This is the link between shoulder and elbow of a robot arm. Everything that drives the elbow runs inside it.

- Distances are along the link from the shoulder's pitch axis. A flange shoulder at 108 mm and an elbow housing at 460 mm butt against its ends. Both have spigots, 20 and 22 mm long, which will be turned to its bore.
- Inside, keep 70 mm clear for ropes and for a cable that coils loosely.
- Outside, it swings into a slot 124 mm wide.
- Peak loads: 160 N m in bending, 95 N m in torsion.
- At both ends of its swing it lands on a 40 mm rubber buffer, about 160 mm from the axis, with roughly 1 kN.
- Its mass counts against the payload.
- Quantity: 12 a year.

Bending and a clear inside both favour a thin round tube. Drawn 6061-T6, 84 mm outside with a 2 mm wall, leaves an 80 mm bore and 20 mm on each side in the slot. Its section modulus is about 10,300 mm³, so 160 N m gives 15.5 MPa; 95 N m of torsion adds 4.6 MPa of shear. Both are small, and the diameter serves stiffness. The buffer is harder on the wall: 1 kN at one spot bends it as a ring, with about 0.24 × 1,000 N × 41 mm = 9,800 N mm. If some 80 mm of the length shares this, the stress is roughly 185 MPa. The T6 temper yields at 240 MPa, so the wall holds with about 30% in hand; a softer temper would not. It weighs about 0.5 kg.

Drawn tube is bought to this section, so the work is two saw cuts 352 mm apart and eight holes drilled in a jig.

The spigots are glued in, which spreads the load round the whole wall. Four M3 screws at each end, 12 and 11 mm from the edges, fix the angle while the glue sets and remain as a second hold.

The model, in CadQuery:

```python
"""Upper tube."""

import cadquery as cq

TUBE_D = 84
TUBE_WALL = 2
TUBE_Z = (108, 460)
TUBE_ROOT_BOLTS, TUBE_END_BOLTS = (120, (20, 110, 200, 290)), (449, (45, 135, 225, 315))
CLEARANCES = {2: 2.4, 2.5: 2.9, 3: 3.4, 4: 4.5, 5: 5.5, 6: 6.6, 8: 9, 10: 11}


def clear(m, depth, z, angle):
    """A radial clearance hole, sunk from the outside of the tube."""
    return (
        cq.Workplane("YZ", origin=(TUBE_D / 2, 0, z))
        .circle(CLEARANCES[m] / 2)
        .extrude(-depth)
        .rotate((0, 0, 0), (0, 0, 1), angle)
    )


tube = (
    cq.Workplane("XY", origin=(0, 0, TUBE_Z[0]))
    .circle(TUBE_D / 2)
    .circle(TUBE_D / 2 - TUBE_WALL)
    .extrude(TUBE_Z[1] - TUBE_Z[0])
)

for z, angles in (TUBE_ROOT_BOLTS, TUBE_END_BOLTS):
    for angle in angles:
        tube = tube.cut(clear(3, 4, z, angle))

result = tube
```
